An optical reader sends red light up through a hole in the deck. This part holds the lamp and the mirror prism that turns its beam upward. Datum: the vertical beam's axis on the mounting plate, in mm; y is toward the cell track.
- Prism: 15 mm right-angle glass, gold-coated slope facing the lamp, centred on the axis. The beam meets it 7.5 above its base.
- Lamp: 5 mm LED, shining along +y.
- Mounting plate: M3 threads at (±11, -43.5).
- A moving carriage passes at y 9. Its arm comes within 12.5 of the axis on one side, back to y -12.5, from 6 to 18 high. A 3.5 radius fills the corner between carriage and arm.
- The deck is 30 above the plate. Besides the beam's hole it has an opening to the room, 30 along x by 21 along y, centred at (2, -25).
- Stray light must not reach the detector.
- No load but its own parts; 150 a year.

Lamp and prism must share one line, so both seats are cut in one solid block of 6061. It is milled in two set-ups, with the lamp's bore drilled in a jig, and anodised black to soak up stray light.

A channel 15.2 mm wide takes the prism between cheeks with 0.1 mm at each side, on a 2 mm floor. That puts the beam at 2 + 7.5 = 9.5 mm, where the 5.1 mm lamp bore runs through a 12 mm thick end wall. The long bore also trims light that leaves the lamp sideways.

The channel is milled from above, so it is open on top, right under the deck's opening. Left bare, it would let room light fall in, and the black walls would throw a little of it by way of the prism toward the detector. So opaque matt black tape covers it, 21 mm wide and 50 mm long, stuck on from y -40 once the prism is in. The prism stands 1 mm above the block, so the tape runs up to its top edge, at y 7.5, and is trimmed off flush there. A 7 mm hole punched on the axis lets the 5.1 mm beam rise with 0.95 mm to spare all round.

A plain strip that stopped short of the beam, at y -5, would not do. The fork that pushes the cells runs in a slot in the deck, which begins 8.75 mm beyond the axis, and light from there would strike the top of the prism's slope and land round the lamp's bore. That is why the tape goes on beyond the beam, right up to the prism's top edge. Through the punched hole, light from the slot comes in so slanted that the slope turns it down to the channel's floor, over 14 mm short of the lamp's wall. Light from the deck's opening is turned up against the tape.

The outline follows the moving arm. Beside the prism the block is only 10.6 mm wide from the axis, which leaves 1.9 mm to the arm. Behind the arm's reach it widens to 16 mm for the two mounting screws. It ends at y 7.5, 1.5 mm short of the carriage. The radius between carriage and arm comes nearest, 0.9 mm from the block's corner. At 16 mm high it stays well under the deck.

CAD program (build123d, mm):

```python
"""Lamp block. The beam's vertical axis stands at x = 130, y = -22.5; z = 0 is the mounting plate."""

from build123d import *

CLEAR = {3: 3.4, 4: 4.5}
BEAM_X = 130
PRISM, PRISM_BACK = 15, -15
LAMP_FRONT, LAMP_H, LAMP_FLOOR = -72, 16, 2
LAMP_SCREWS = [(BEAM_X + x, -66) for x in (-11, 11)]


def above(points, z, frame=Location()):
    """Places of fasteners that go in from above."""
    return [frame * Pos(p[0], p[1], z) for p in points]


def facing(y, points, way):
    """Places (x, z) on a front (-1) or rear (+1) face; their z points out of it."""
    return [Location((x, y, z), (-90 * way, 0, 0)) for x, z in points]


HIGH = (Align.CENTER, Align.CENTER, Align.MAX)


def holes(places, d, depth):
    """Holes that run from each place down its -z."""
    with Locations(*places):
        Cylinder(d / 2, depth, align=HIGH, mode=Mode.SUBTRACT)


def window(plane, size, radius, depth):
    """A rounded opening cut from a plane down its -z."""
    with BuildSketch(plane) as shape:
        RectangleRounded(size[0], size[1], radius)
    extrude(shape.sketch, amount=-depth, mode=Mode.SUBTRACT)


cheek, head = PRISM / 2 + 0.1, LAMP_FRONT + 12
with BuildPart() as lamp:
    side = [(cheek + 3, PRISM_BACK), (cheek + 3, head + 4), (16, head), (16, LAMP_FRONT)]
    with BuildSketch():
        Polygon(*[(BEAM_X - x, y) for x, y in side], *[(BEAM_X + x, y) for x, y in side[::-1]], align=None)
        fillet([v for v in vertices() if abs(v.Y - head - 4) < 0.1], 4)
    extrude(amount=LAMP_H)
    window(Plane((BEAM_X, head + 30, LAMP_H)), (2 * cheek, 60), 3.2, LAMP_H - LAMP_FLOOR)  # black tape covers this, with a hole for the beam
    holes(above(LAMP_SCREWS, LAMP_H), CLEAR[3], LAMP_H)
    holes(facing(LAMP_FRONT, [(BEAM_X, LAMP_FLOOR + PRISM / 2)], -1), 5.1, 12)

result = lamp.part
```
